This part closes the front of a 200 W servo motor, bolts it to the machine and holds the front bearing. Depths run rearwards from the mounting face.

- Machine: pilot 50 h7, 3 mm high; four M5 screws on a 70 mm circle, at the corners of a 60 mm square.
- Bearing: 35 mm outside, from 2 to 13 mm deep. A circlip with a 23 mm ear circle turns just in front of it, on a 15 mm shaft.
- Bearing retainer: plate 51 mm across from 13 mm deep, with a 5 mm tab reaching 26.7 mm up from the axis. Three M2.5 screws on a 42 mm circle, at 90, 210 and 330°, come from the front; nothing may pass the pilot's face.
- Motor frame: bore 54 mm, seated 10 mm deep; four M3 tie screws at (16, 26) and its quarter turns, ending 3.9 mm deep.
- Loads: 374 N radial at the bearing, 74 N axial, 1.91 N m.
- 30,000 a year.

The bearing seat, pilot and frame spigot must share one axis, while the rest only has to be stiff and light. So I die-cast it in A380 and turn both sides.

The flange is 6 mm thick. The bearing stops against a shoulder at 2 mm, with a 30 mm recess in front of it for the circlip. The hub ends at 12.8 mm, 0.2 short of the bearing, so the retainer clamps the bearing's outer ring and not the hub.

A groove in the pilot takes the retainer's screw heads. Its floor is 0.3 mm above the mounting face, so heads 2.5 mm high stay 0.2 mm below the pilot's face. From behind, pockets between three 6 mm webs leave about 3 mm round the bearing, which keeps the casting's walls even.

The 53.96 mm spigot centres the frame. A 51.2 mm register with a notch centres and clocks the retainer. The M3 threads are 7 mm deep and hold 6.1 mm of screw.

The part in FreeCAD (millimetres):

```python
"""Front flange."""

import math
import FreeCAD as App
import Part
from FreeCAD import Vector

SQUARE, SQUARE_R, FLANGE_T = 60, 3, 6  # IEC 60072 style flange: pilot 50 h7 x 3, four holes 5.5 on PCD 70
PILOT_D, PILOT_H, MOUNT_PCD, MOUNT_D = 50, 3, 70, 5.5
FLAT, RELIEF_R, FLAT_R = 20, 4.75, 1  # half width of the frame's flats; its corners clear M5 heads
FRAME_Z0 = 10
GROOVE_R0, GROOVE_R1, GROOVE_Z, NOSE_Z, NOSE_BORE = 18.5, 23.5, -0.3, -2.5, 19
RETAINER_PCD = 42
RETAINER_ANGLES = (90, 210, 330)
STOCK = 0.5
LEAD_IN = 0.5
OUTER_DRAFT = 1.5
INNER_DRAFT = 3
CLEAR = {2.5: 2.9, 3: 3.4}  # ISO 273 clearance holes
PITCH = {2.5: 0.45, 3: 0.5, 4: 0.7}
FRONT_BEARING, FRONT_BEARING_Z = (15, 21.4, 22, 35, 11), 2  # 6202: bore, inner ring, outer ring, outside, width
HUB_Z = FRONT_BEARING_Z + FRONT_BEARING[4]
SHOULDER_D = 30
RETAINER_D = 51
NIP = 0.2
RETAINER_TAB = (5, 26.7)
REGISTER_PLAY = 0.2
RIM_Z = 15
HUB_FACE_Z = HUB_Z - NIP  # the retainer bears on the bearing's outer ring, not on the hub
POCKET_R0, POCKET_R1, POCKET_Z, BOSS_D = 20.5, 25, 2.5, 6
EAR_CORE_AT, EAR_CORE_D = (11.4, 26.8), 2.8
FRONT_SPIGOT_D = 54
SPIGOT_PLAY = 0.04
TIE_AT = (16, 26)
TIE_TAP = 7
TIE_DRILL = 8.6


def tan(angle):
    return math.tan(math.radians(angle))


def spun(point, angle):
    """A point, or a corner with its radius, turned about the origin."""
    c, s = math.cos(math.radians(angle)), math.sin(math.radians(angle))
    return (point[0] * c - point[1] * s, point[0] * s + point[1] * c, *point[2:])


def polar(radius, angle):
    return spun((radius, 0), angle)


def fourfold(point):
    return [spun(point, 90 * k) for k in range(4)]


def outline(corners, z=0):
    """A wire at height z through corners (x, y) or (x, y, radius)."""
    stops = []
    for k, (x, y, *radius) in enumerate(corners):
        at = Vector(x, y, z)
        before = (Vector(*corners[k - 1][:2], z) - at).normalize()
        after = (Vector(*corners[(k + 1) % len(corners)][:2], z) - at).normalize()
        if radius:
            half = before.getAngle(after) / 2
            reach = radius[0] / math.tan(half)
            middle = at + (before + after).normalize() * (radius[0] / math.sin(half) - radius[0])
            stops.append((at + before * reach, middle, at + after * reach))
        else:
            stops.append((at,))
    edges = []
    for stop, following in zip(stops, stops[1:] + stops[:1]):
        if len(stop) == 3:
            edges.append(Part.Arc(*stop).toShape())
        edges.append(Part.LineSegment(stop[-1], following[0]).toShape())
    return Part.Wire(edges)


def inset(corners, distance):
    """Anticlockwise corners moved inwards, with their radii adjusted."""
    moved = []
    for k, (x, y, *radius) in enumerate(corners):
        x0, y0 = corners[k - 1][:2]
        x1, y1 = corners[(k + 1) % len(corners)][:2]
        a = Vector(x - x0, y - y0, 0).normalize()
        b = Vector(x1 - x, y1 - y, 0).normalize()
        turn = a.cross(b).z
        shift = (b - a) * (distance / turn)
        moved.append((x + shift.x, y + shift.y, *[r - math.copysign(1, turn) * distance for r in radius]))
    return moved


def drafted(corners, z, height, taper):
    """A prism from z, up or down, that narrows by the taper."""
    end = inset(corners, abs(height) * tan(taper))
    return Part.makeLoft([outline(corners, z), outline(end, z + height)], True, True)


def cone(centre, diameter, z, height, taper):
    """A round prism from z, up or down, that narrows by the taper."""
    length = abs(height)
    return Part.makeCone(diameter / 2, diameter / 2 - length * tan(taper), length, Vector(*centre, z), Vector(0, 0, height / length))


def turned(corners):
    """A solid of (radius, z) corners, revolved about z."""
    half_section = Part.Face(outline(corners)).rotated(Vector(0, 0, 0), Vector(1, 0, 0), 90)
    return half_section.revolve(Vector(0, 0, 0), Vector(0, 0, 1), 360)


def rods(centres, diameter, zs):
    return [Part.makeCylinder(diameter / 2, zs[1] - zs[0], Vector(*at, zs[0])) for at in centres]


def tapped(places, size, depth, drilled):
    """Blind tapped holes that go down from their places, with the tap drill's point."""
    core = (size - PITCH[size]) / 2
    hole = turned([(0, 0), (0, -drilled - core / tan(70)), (core, -drilled), (core, -depth), (size / 2, -depth), (size / 2, 0)])
    return [hole.translated(place) for place in places]


TIE_HOLES = fourfold(TIE_AT)
COVER_HOLES = fourfold((-TIE_AT[0], TIE_AT[1]))
MOUNT_HOLES = fourfold(polar(MOUNT_PCD / 2, 45))
RETAINER_HOLES = [polar(RETAINER_PCD / 2, angle) for angle in RETAINER_ANGLES]


def frame_corners():
    """The square with relieved corners that the step behind the flange shares with the motor frame."""
    side = SQUARE / 2
    return [spun(corner, 90 * k) for k in range(4) for corner in ((side, FLAT, FLAT_R), (FLAT, FLAT, RELIEF_R), (FLAT, side, FLAT_R))]


def front_flange_casting():
    face, hub, bore = -STOCK, HUB_Z + STOCK, FRONT_BEARING[3] / 2 - STOCK
    part = drafted(fourfold((SQUARE / 2, SQUARE / 2, SQUARE_R)), FLANGE_T, face - FLANGE_T, OUTER_DRAFT)
    part = part.fuse(drafted(frame_corners(), FLANGE_T, FRAME_Z0 + STOCK - FLANGE_T, OUTER_DRAFT))
    part = part.fuse(cone((0, 0), PILOT_D + 2 * STOCK, face, -PILOT_H, INNER_DRAFT))
    part = part.fuse(cone((0, 0), FRONT_SPIGOT_D + 2 * STOCK, FRAME_Z0 + STOCK, RIM_Z - FRAME_Z0, INNER_DRAFT))
    part = part.removeSplitter()
    part = part.cut(cone((0, 0), 2 * POCKET_R1, hub, RIM_Z - HUB_Z, -INNER_DRAFT))
    # the pilot's rim, its groove and the nose round the shaft
    front, lean = face - PILOT_H, tan(2 * INNER_DRAFT)
    part = part.cut(turned([(0, front), (GROOVE_R1 + lean * (GROOVE_Z - front), front), (GROOVE_R1, GROOVE_Z), (GROOVE_R0, GROOVE_Z),
                            (GROOVE_R0 - lean * (GROOVE_Z - NOSE_Z), NOSE_Z), (0, NOSE_Z)]))
    # cored shaft hole, room for the circlip and bearing seat
    part = part.cut(turned([(0, NOSE_Z), (NOSE_BORE / 2 - STOCK - lean * -NOSE_Z, NOSE_Z), (NOSE_BORE / 2 - STOCK, 0), (SHOULDER_D / 2 - lean * (FRONT_BEARING_Z + STOCK), 0),
                            (SHOULDER_D / 2, FRONT_BEARING_Z + STOCK), (bore - 0.3, FRONT_BEARING_Z + STOCK), (bore + 0.25, hub), (0, hub)]))
    # pockets between the retainer's three bosses
    lean = tan(INNER_DRAFT) * (hub - POCKET_Z)
    pockets = turned([(POCKET_R0, hub), (POCKET_R0 + lean, POCKET_Z, 1), (POCKET_R1 - lean, POCKET_Z, 1), (POCKET_R1, hub)])
    for angle in RETAINER_ANGLES:
        web = [spun((r, t), angle) for r, t in ((POCKET_R0 - 2, -BOSS_D / 2), (POCKET_R1 + 2, -BOSS_D / 2), (POCKET_R1 + 2, BOSS_D / 2), (POCKET_R0 - 2, BOSS_D / 2))]
        pockets = pockets.cut(drafted(web, hub, POCKET_Z - hub, -INNER_DRAFT))
    part = part.cut(pockets)
    # cored holes in the eight ears, four of them for the tie screws
    for centres, diameter in ((fourfold(EAR_CORE_AT), EAR_CORE_D), (COVER_HOLES, 1.5 * EAR_CORE_D), (TIE_HOLES, 2.4)):
        part = part.cut([cone(at, diameter, FRAME_Z0 + STOCK, POCKET_Z - FRAME_Z0, INNER_DRAFT) for at in centres])
    return part


seat, spigot, pilot, out = FRONT_BEARING[3] / 2, (FRONT_SPIGOT_D - SPIGOT_PLAY) / 2, PILOT_D / 2, SQUARE
part = front_flange_casting()
# mounting face and pilot
part = part.cut(turned([(0, -PILOT_H - 1), (out, -PILOT_H - 1), (out, 0), (pilot, 0), (pilot, 0.3 - PILOT_H), (pilot - 0.3, -PILOT_H), (0, -PILOT_H)]))
# bearing seat, the retainer's register with its notch, spigot and frame seat
register = (RETAINER_D + REGISTER_PLAY) / 2
part = part.cut(turned([(0, NOSE_Z), (NOSE_BORE / 2, NOSE_Z), (NOSE_BORE / 2, FRONT_BEARING_Z), (seat, FRONT_BEARING_Z), (seat, HUB_FACE_Z - LEAD_IN), (seat + LEAD_IN, HUB_FACE_Z),
                        (register, HUB_FACE_Z), (register, RIM_Z - 0.3), (register + 0.3, RIM_Z),
                        (spigot - LEAD_IN, RIM_Z), (spigot, RIM_Z - LEAD_IN), (spigot, FRAME_Z0), (out, FRAME_Z0), (out, RIM_Z + 1), (0, RIM_Z + 1)]))
notch = RETAINER_TAB[0] + REGISTER_PLAY
part = part.cut(Part.makeBox(notch, out, RIM_Z - HUB_FACE_Z, Vector(-notch / 2, 0, HUB_FACE_Z)))
part = part.cut(rods(MOUNT_HOLES, MOUNT_D, (0, FLANGE_T)))
part = part.cut(rods(RETAINER_HOLES, CLEAR[2.5], (GROOVE_Z, HUB_Z)))
part = part.cut(tapped([Vector(*at, FRAME_Z0) for at in TIE_HOLES], 3, TIE_TAP, TIE_DRILL))

result = part.removeSplitter()
Part.show(result)
```
